A palm-sized loader runs on two endless tracks, each driven by one of its two wheels and steered by skidding.

- Wheels: 32 mm in diameter and 18 wide, axles 57 apart. Each has ten teeth at mid-width, 2.4 high, 9.4 across, and 3 long at the root narrowing to 1.8.
- Roller: 15 in diameter and 19.6 wide, lifting the top run. Its axis is 20.5 ahead of the rear axle and 17 above it. It can be set 0.5 lower or 3 higher.
- The floor is nominally 21 below the axles.
- Room: 13 from the track's middle to the body. An arm passes 22 from the front axle.
- Pull: up to 6.5 N. The track must stay on while the machine turns on the spot.
- Fitted by hand over the mounted wheels.
- Dry floors and carpet; 100 a year.

The track has to stretch over fixed wheels and grip smooth floors, so it is one loop of TPU with no joints. It is moulded on edge round a plain core, and four slides form the outside. The flanks of the shoes taper by 13° to let the slides out; the soft shoes bend for the last few degrees. Such a tool is dear for 100 tracks a year, but it replaces chains of loose links.

Two straps, each 4 mm wide and 2 mm thick, do the bending. At 6.5 N they carry 0.4 MPa. The 10 mm between them forms windows for the wheels' teeth. Each tooth has 0.3 mm a side, so its square ends keep the straps from walking off in a turn.

There are 21 shoes, 24 mm wide, about 10.6 mm apart, which suits ten teeth on the wheel. Each has a stepped grouser. The loop is moulded 0.25 mm inside wheels and roller, which makes it 1.6 mm shorter than its run, so it sits tight from the start.

CAD program (build123d, mm):

```python
"""Track. One loop: shoes with stepped grousers on two straps that flex. The origin is on the rear axle, z across."""

import math
from build123d import *

FRONT = (1, 0, 0)
UP = (0, 0, 1)
AXLE_Z = 21
WHEELBASE = 57
WHEEL_D = 32
SHOES, SHOE_W, SHOE_L, SHOE_T, GROUSER_L, GROUSER_STEP = 21, 24, 6.4, 4, 2.6, 1.2
SHOE_DRAFT = 13  # lets the mould's slides out from between the shoes
STRETCH = 0.25  # the track is made this much inside wheels and roller: 1.6 mm, or 0.7 %, shorter than its run
TRACK_T, STRAP_T, STRAP_W, WINDOW_W = AXLE_Z - WHEEL_D / 2 + STRETCH, 2, 4, 10
FIRST_SHOE = 3  # ahead of the rear axle, on the floor
ROLLER_AT = (20.5, 38)
ROLLER_D = 15


def polar(radius, angle, centre=(0, 0)):
    return (centre[0] + radius * math.cos(math.radians(angle)), centre[1] + radius * math.sin(math.radians(angle)))


def bearing(start, end):
    return math.degrees(math.atan2(end[1] - start[1], end[0] - start[0]))


def less(point, origin):
    return (point[0] - origin[0], point[1] - origin[1])


RUN_CIRCLES = [(centre, d / 2 - STRETCH) for centre, d in (((0, 0), WHEEL_D), ((WHEELBASE, 0), WHEEL_D), (less(ROLLER_AT, (0, AXLE_Z)), ROLLER_D))]


def run_legs():
    """For each circle: its centre and radius, and the outward directions at which the track comes onto it and leaves it."""
    leaves = [bearing(a, b) - math.degrees(math.acos((r - s) / math.dist(a, b))) for (a, r), (b, s) in zip(RUN_CIRCLES, RUN_CIRCLES[1:] + RUN_CIRCLES[:1])]
    return [(centre, r, leaves[k - 1], leaves[k - 1] + (leaves[k] - leaves[k - 1]) % 360) for k, (centre, r) in enumerate(RUN_CIRCLES)]


def run_shape(height, plane):
    """All that lies within height of the track's inner face."""
    legs = run_legs()
    with BuildSketch(plane) as sketch:
        with BuildLine():
            for (centre, r, on, off), (ahead, s, _, _) in zip(legs, legs[1:] + legs[:1]):
                ThreePointArc(*[polar(r + height, a, centre) for a in (on, (on + off) / 2, off)])
                Line(polar(r + height, off, centre), polar(s + height, off, ahead))
        make_face()
    return sketch.sketch


def shoe_places():
    """Each shoe's point on the inner face, and its outward direction, at even steps along the middle of the straps."""
    legs, spans = run_legs(), []
    for (centre, r, _, off), (ahead, s, on, leave) in zip(legs, legs[1:] + legs[:1]):
        start = polar(r, off, centre)
        spans.append((math.dist(start, polar(s, off, ahead)), lambda t, p=start, a=off: (polar(t, a + 90, p), a)))
        step = math.degrees(1 / (s + STRAP_T / 2))
        spans.append(((leave - on) / step, lambda t, c=ahead, q=s, a=on, k=step: (polar(q, a + k * t, c), a + k * t)))
    pitch, places = sum(length for length, _ in spans) / SHOES, []
    for k in range(SHOES):
        rest = FIRST_SHOE + k * pitch
        for length, place in spans:
            if rest < length:
                places.append(place(rest))
                break
            rest -= length
    return places


with BuildPart() as part:
    for z in (-WINDOW_W / 2 - STRAP_W, WINDOW_W / 2):
        extrude(run_shape(STRAP_T, Plane.XY.offset(z)), amount=STRAP_W, dir=UP)
    with BuildPart(mode=Mode.PRIVATE) as shoe:
        with BuildSketch():
            flank = [(height, SHOE_L / 2 - height * math.tan(math.radians(SHOE_DRAFT))) for height in (-STRAP_T, SHOE_T)]
            Polygon(*[(x, -y) for x, y in flank], *flank[::-1], align=None)
        extrude(amount=SHOE_W / 2, both=True)
        with BuildSketch(Plane.YZ.offset(SHOE_T)):
            ridge = [(-GROUSER_STEP / 2, -SHOE_W / 2), (-GROUSER_STEP / 2, -WINDOW_W / 2), (GROUSER_STEP / 2, 1.5 - WINDOW_W / 2)]
            ridge += [(y, -z) for y, z in ridge[::-1]]
            Polygon(*[(y + GROUSER_L / 2, z) for y, z in ridge], *[(y - GROUSER_L / 2, z) for y, z in ridge[::-1]], align=None)
        extrude(amount=TRACK_T - SHOE_T, dir=FRONT)
    with Locations(*[Location(point, angle) for point, angle in shoe_places()]):
        add(shoe.part)
    extrude(run_shape(0, Plane.XY), amount=SHOE_W, both=True, mode=Mode.SUBTRACT)

result = part.part
```
